Please design the plate that closes the back of a servo motor and carries its rear bearing, brake and encoder.

Measure from the housing's rear face and the shaft axis; angles are seen from the shaft end.
- Housing: bore 120 H7, M5 threads on a 139 circle at 32°, 122°, 212°, 302°; 130 over the flats.
- Brake: 92 across, back face 2 forward, M4 threads on a 57 circle at 0°, 120°, 240°; 16 Nm.
- Bearing, 47 across: from 2 forward to 12 behind, free to slide. Behind it a spring (125 N in 1.5 mm) bears on a washer 46.6 x 1.
- Encoder carrier: seat 17 behind, pilot 37.8 x 2, M3 screws on a 57 circle at 60°, 180°, 300°.
- Cover: seat 12 behind, bore 68 x 5.5 deep, M3 screws at 74 x 43.

The shaft's 12 mm neck turns in the centre. The bearing load is 212 N. Both outer joints meet coolant splash. Yearly need: 5,000.

Five neighbours must share one axis, so all their seats are turned in one piece. I cast it in A380, since the ribs and pockets would be slow to mill at this volume.

Spigots of 119.96 and 67.96 mm centre housing and cover, each with an O-ring groove. The bearing seat is 47.02, so the outer ring slides under its spring. Its floor lies 14.5 behind the datum: bearing, 1.5 mm of spring and 1 mm of washer. A 38 mm hole passes the shaft's neck and takes the carrier's pilot.

The brake sits in a 92.1 recess. Its torque gives 16 / 0.0285 / 3 = 187 N at each M4 screw. Six ribs end in bosses on the 57 circle: three are drilled through for the brake's screws, three tapped for the carrier's.

The plate is 5 thick with a 7 mm pad for the cover. Pockets from the front keep the walls even for casting.

CAD program (CadQuery, mm):

```python
"""Rear plate."""

import math
import cadquery as cq

FRAME = 130
FLANGE_T = 12
NECK_T = 4
HOUSING_LEN = 140
PLATE_T = 5
PAD_T = 7
HOUSING_AT = -FLANGE_T - NECK_T
PLATE_AT = HOUSING_AT - HOUSING_LEN
COVER_AT = PLATE_AT - PLATE_T - PAD_T
SHOULDERS = 86  # over the lands beside the corner recesses
BARREL_D = 131  # floor of the grooves and of the corner recesses
GROOVES = [(17, 19.5), (22, 25), (27.5, 32.5)]  # from the middle of a side
RIB_R, RECESS_R = 0.5, 3
BODY_SCREW_PCD = 139
BODY_SCREW_ANGLE = 32
STOCK = 0.6  # on faces that are machined
DRAFT_CORE = 2
DRAFT_SHORT = 2.5
DRAFT_POCKET = 3.5
CAST_R, POCKET_R = 1.2, 2.5
LEAD_IN = 0.5
SPIGOT_H, SPIGOT_WALL, SPIGOT_PLAY = 5, 3.5, 0.04
GLAND_DEPTH = 1.15
GLAND_W = 2
GLAND_FROM = 0.6
REAR_BORE = 120
COVER_BORE = 68
TAPS = {2.5: (2.05, 0.45), 3: (2.5, 0.5), 4: (3.3, 0.7), 5: (4.2, 0.8), 6: (5, 1)}
CLEAR = {2.5: 2.9, 3: 3.4, 4: 4.5, 5: 5.5}
DRILL_POINT = 140
REAR_BEARING, REAR_BEARING_AT = (20, 47, 14), -154  # 6204, floating
PLATE_RIBS = 6
RIB_T = 2.5
WEB = 3.5
WAVE_H = 1.5
SHIELD_T = 1
SHIELD_AT = REAR_BEARING_AT - REAR_BEARING[2] - WAVE_H
PLATE_HUB_D, PLATE_HOLE, PLATE_BOSS_D, PLATE_BOSS_LEN, FLOAT_PLAY = 54, 38, 10, 6.5, 0.02
BRAKE_D = 92
BRAKE_AT = REAR_BEARING_AT
BRAKE_PCD = 57
BRAKE_PLAY = 0.1
CARRIER_AT = COVER_AT - SPIGOT_H
CARRIER_THREAD = 7.5
COVER_FLANGE_D = 80
COVER_SCREWS, EAR_R, COVER_THREAD = (74, 43), 4.5, 7


def polar(radius, angle):
    return radius * math.cos(math.radians(angle)), radius * math.sin(math.radians(angle))


def circle_of(pcd, count, first=0):
    return [polar(pcd / 2, first + k * 360 / count) for k in range(count)]


def corners_of(length, width):
    return [(a * length / 2, b * width / 2) for a, b in ((1, 1), (-1, 1), (-1, -1), (1, -1))]


def lean(height, angle):
    return height * math.tan(math.radians(angle))


def turned_to(angle, x=0, y=0):
    """The place (x, y), turned about Z."""
    return cq.Location((0, 0, 0), (0, 0, 1), angle) * cq.Location((x, y, 0))


def around(count, radius=0, first=0, z=0):
    """Places on a circle about Z, each facing outward."""
    return [cq.Location((0, 0, z)) * turned_to(first + k * 360 / count, radius) for k in range(count)]


def copies(shape, places):
    return cq.Compound.makeCompound([shape.moved(place) for place in places])


BODY_SCREWS = circle_of(BODY_SCREW_PCD, 4, BODY_SCREW_ANGLE)
BRAKE_SCREWS = circle_of(BRAKE_PCD, 3)
CARRIER_SCREWS = circle_of(BRAKE_PCD, 3, 60)


def turned(points):
    """A section revolved about Z, through (radius, z) or (radius, z, corner radius)."""
    outline = [p[:2] for p in points]
    section = cq.Sketch().polygon([*outline, outline[0]])
    for r, z, radius in [p for p in points if len(p) == 3]:
        section.vertices(cq.selectors.NearestToPointSelector((r, z, 0))).fillet(radius).reset()
    return cq.Workplane("XZ").placeSketch(section).revolve(360, (0, 0, 0), (0, 1, 0))


def drafted(outline, height, angle, end_radius=0):
    """A smooth outline on z = 0 drawn up or down, narrowing by the draft angle."""
    rise, inset = cq.Vector(0, 0, height), lean(abs(height), angle)
    sides = []
    for edge in outline.outerWire().Edges():
        start, middle, stop = edge.startPoint(), edge.positionAt(0.5), edge.endPoint()
        is_arc = edge.geomType() == "CIRCLE"
        if is_arc:
            centre = edge.arcCenter()
            inward = (centre - middle).normalized()
        else:
            inward = edge.tangentAt(0).cross(cq.Vector(0, 0, 1))
        # The material may lie on either side of the edge
        probe = cq.Vertex.makeVertex(*(middle + inward * 0.01).toTuple())
        shift = inset if outline.distance(probe) < 0.005 else -inset
        if is_arc:
            top = start + (centre - start).normalized() * shift + rise
            section = cq.Face.makeFromWires(cq.Wire.makePolygon([start, top, start + rise], close=True))
            axis = (start - centre).cross(edge.tangentAt(0))
            span = math.degrees(edge.Length() / edge.radius())
            wedge = cq.Solid.revolve(section, span, centre, centre + axis)
            sides += [f for f in wedge.Faces() if f.geomType() == "CONE"]
        else:
            move = inward * shift + rise
            sides.append(cq.Face.makeFromWires(cq.Wire.makePolygon([start, stop, stop + move, start + move], close=True)))

    def at_end(shape):
        return [e for e in shape.Edges() if abs(e.Center().z - height) < 1e-5]

    cap = cq.Face.makeFromWires(cq.Wire.assembleEdges([e for side in sides for e in at_end(side)]))
    prism = cq.Solid.makeSolid(cq.Shell.makeShell([outline, *sides, cap]))
    return prism.fillet(end_radius, at_end(prism)) if end_radius else prism


def drill_depth(size, thread):
    return thread + 2 * TAPS[size][1]


def drill_tip(diameter):
    return lean(diameter / 2, 90 - DRILL_POINT / 2)


def tapped_hole(size, thread):
    """A blind thread from z = 0 down, with its tap drill and the drill's point."""
    core, end = TAPS[size][0], drill_depth(size, thread)
    return turned([(0, 0), (size / 2, 0), (size / 2, -thread), (core / 2, -thread), (core / 2, -end), (0, -end - drill_tip(core))]).val()


def spigot(bore, root, way, groove=True):
    """Outline of a spigot for that bore, from its root to its tip, with the O-ring's groove."""
    r, floor = (bore - SPIGOT_PLAY) / 2, bore / 2 - GLAND_DEPTH
    gland = [(r, GLAND_FROM), (floor, GLAND_FROM), (floor, GLAND_FROM + GLAND_W), (r, GLAND_FROM + GLAND_W)] if groove else []
    return [(radius, root + way * along) for radius, along in [(r, 0), *gland, (r, SPIGOT_H - LEAD_IN), (r - LEAD_IN, SPIGOT_H)]]


def field(inner_d, outer_d, ribs, rib_t, boss_d):
    """The field of a ring between the rib along +X and the next one."""
    boss_at = (BRAKE_PCD + PLATE_BOSS_LEN) / 2
    sector = (
        cq.Sketch()
        .polygon([(0, 0), (outer_d, 0), polar(outer_d, 360 / ribs), (0, 0)])
        .circle(outer_d / 2, mode="i")
        .circle(inner_d / 2, mode="s")
        .push(around(ribs, outer_d / 2))
        .rect(outer_d, rib_t, mode="s")
        .reset()
        .push(around(ribs, boss_at))
        .slot(PLATE_BOSS_LEN, boss_d, mode="s")
        .reset()
        .clean()
        .faces()
        .val()
    )
    # All corners, but not where a boss's sides run into its round ends
    return sector.fillet2D(POCKET_R, [v for v in sector.Vertices() if abs(math.hypot(v.X, v.Y) - boss_at) > 4])


def ribbed_outline():
    """The housing's outer section, which the plate continues."""
    sketch = cq.Sketch().rect(FRAME, SHOULDERS).rect(SHOULDERS, FRAME).clean()
    for side in (0, 90, 180, 270):
        for near, far in GROOVES[1:] if side == 90 else GROOVES:  # the side toward +Y has no inner grooves, as on the housing
            middle = (near + far) / 2
            sketch.push([turned_to(side, FRAME / 2, y) for y in (-middle, middle)]).rect(24, far - near, mode="s").reset()
    outline = sketch.circle(BARREL_D / 2).rect(FRAME, FRAME, mode="i").clean().faces().val()
    outline = outline.fillet2D(RECESS_R, [v for v in outline.Vertices() if min(abs(v.X), abs(v.Y)) > SHOULDERS / 2 - 1 and max(abs(v.X), abs(v.Y)) < FRAME / 2 - 1])
    return outline.fillet2D(RIB_R, [v for v in outline.Vertices() if max(abs(v.X), abs(v.Y)) > FRAME / 2 - 0.01 or min(abs(v.X), abs(v.Y)) < GROOVES[-1][1] + 0.01])


def cover_outline(grow=0):
    """The cover's flange with its four ears."""
    outline = (
        cq.Sketch()
        .rect(*(s + 2 * (EAR_R + grow) for s in COVER_SCREWS))
        .vertices()
        .fillet(EAR_R + grow)
        .reset()
        .circle(COVER_FLANGE_D / 2 + grow)
        .clean()
        .faces()
        .val()
    )
    return outline.fillet2D(2, [v for v in outline.Vertices() if abs(v.X) < COVER_SCREWS[0] / 2 - 1 and abs(v.Y) > 1])


def kidney_outline(radius, half_angle, width):
    """A slot bent about the origin, across +X."""
    inner, outer = radius - width / 2, radius + width / 2
    wire = (
        cq.Workplane()
        .moveTo(*polar(inner, -half_angle))
        .threePointArc((inner, 0), polar(inner, half_angle))
        .tangentArcPoint(polar(outer, half_angle), relative=False)
        .threePointArc((outer, 0), polar(outer, -half_angle))
        .tangentArcPoint(polar(inner, -half_angle), relative=False)
        .close()
    )
    return cq.Face.makeFromWires(wire.val())


def plate_casting():
    """The rear plate as it leaves the die, with a gate diaphragm in its bore; z = 0 is its face on the housing."""
    rim, wall, tip = REAR_BORE / 2 + STOCK, REAR_BORE / 2 - SPIGOT_WALL, SPIGOT_H + STOCK
    pad, end, nose = -PLATE_T - PAD_T, CARRIER_AT - PLATE_AT - STOCK, COVER_BORE / 2 + STOCK
    seat, floor = REAR_BEARING[1] / 2 - STOCK, SHIELD_AT - SHIELD_T - PLATE_AT + STOCK
    brake_face, step = BRAKE_AT - PLATE_AT + STOCK, BRAKE_D / 2 - STOCK
    kidney = kidney_outline(COVER_BORE / 2 - 1, 9, 11)
    boss_core = cq.Sketch().slot(PLATE_BOSS_LEN, PLATE_BOSS_D - WEB).faces().val()

    flange = drafted(ribbed_outline(), -PLATE_T - STOCK, DRAFT_SHORT).moved(cq.Location((0, 0, STOCK)))
    cover_pad = drafted(cover_outline(0.2), -PAD_T - STOCK, DRAFT_CORE).moved(cq.Location((0, 0, -PLATE_T)))
    casting = cq.Workplane(obj=flange).union(cover_pad)
    back = casting.faces("|Z").faces("<Z[1]").val()
    casting = casting.newObject(back.innerWires()[0].Edges()).fillet(0.6)
    # Spigots, brake seat and bearing seat
    casting = casting.union(turned([(0, pad), (nose + 2, pad), (nose + 2, pad - STOCK), (nose + 0.1, pad - STOCK, CAST_R), (nose - 0.2, end), (0, end)]))
    casting = casting.union(turned([(0, 0), (rim + 2, 0), (rim + 2, STOCK), (rim + 0.1, STOCK, CAST_R), (rim - 0.2, tip), (step + 0.2, tip), (step - 0.1, brake_face), (0, brake_face)]))
    casting = casting.cut(turned([(0, brake_face), (seat + 0.3, brake_face), (seat - 0.4, floor, 1), (0, floor)]))
    # Pockets between the ribs, and deeper ones under the pad
    pocket = drafted(field(PLATE_HUB_D - 1, 2 * wall, PLATE_RIBS, RIB_T, PLATE_BOSS_D), WEB - PLATE_T - tip, DRAFT_POCKET, CAST_R)
    casting = casting.cut(copies(pocket, around(PLATE_RIBS, z=tip)))
    pocket = drafted(kidney, pad + RIB_T, DRAFT_POCKET, CAST_R)
    casting = casting.cut(copies(pocket, around(PLATE_RIBS, first=180 / PLATE_RIBS)))
    pocket = drafted(boss_core, pad + 1.5 - brake_face, DRAFT_POCKET, CAST_R)
    return casting.cut(copies(pocket, around(PLATE_RIBS, (BRAKE_PCD + PLATE_BOSS_LEN) / 2, z=brake_face)))


def brake_seat():
    r = (BRAKE_D + BRAKE_PLAY) / 2
    return [(r + LEAD_IN, SPIGOT_H), (r, SPIGOT_H - LEAD_IN), (r, BRAKE_AT - PLATE_AT)]


def rear_bearing_bore():
    r, face, floor = (REAR_BEARING[1] + FLOAT_PLAY) / 2, BRAKE_AT - PLATE_AT, SHIELD_AT - SHIELD_T - PLATE_AT
    return [(r + LEAD_IN, face), (r, face - LEAD_IN), (r, floor), (PLATE_HOLE / 2, floor), (PLATE_HOLE / 2, CARRIER_AT - PLATE_AT)]


pad, end = COVER_AT - PLATE_AT, CARRIER_AT - PLATE_AT
plate = plate_casting()
# Housing face, spigot, brake seat and bearing seat
plate = plate.cut(turned([(FRAME, 0), *spigot(REAR_BORE, 0, 1), *brake_seat(), *rear_bearing_bore(), (0, end), (0, SPIGOT_H + 2), (FRAME, SPIGOT_H + 2)]))
# Face and spigot for the cover
plate = plate.cut(turned([(FRAME, pad), *spigot(COVER_BORE, pad, -1), (0, end), (0, end - 2), (FRAME, end - 2)]))
plate = plate.cut(cq.Workplane().pushPoints(BODY_SCREWS).circle(CLEAR[5] / 2).extrude(30, both=True))
plate = plate.cut(cq.Workplane().pushPoints(BRAKE_SCREWS).circle(CLEAR[4] / 2).extrude(30, both=True))
plate = plate.cut(copies(tapped_hole(3, COVER_THREAD), [cq.Location((x, y, pad), (1, 0, 0), 180) for x, y in corners_of(*COVER_SCREWS)]))
plate = plate.cut(copies(tapped_hole(3, CARRIER_THREAD), [cq.Location((x, y, end), (1, 0, 0), 180) for x, y in CARRIER_SCREWS]))

result = plate
```
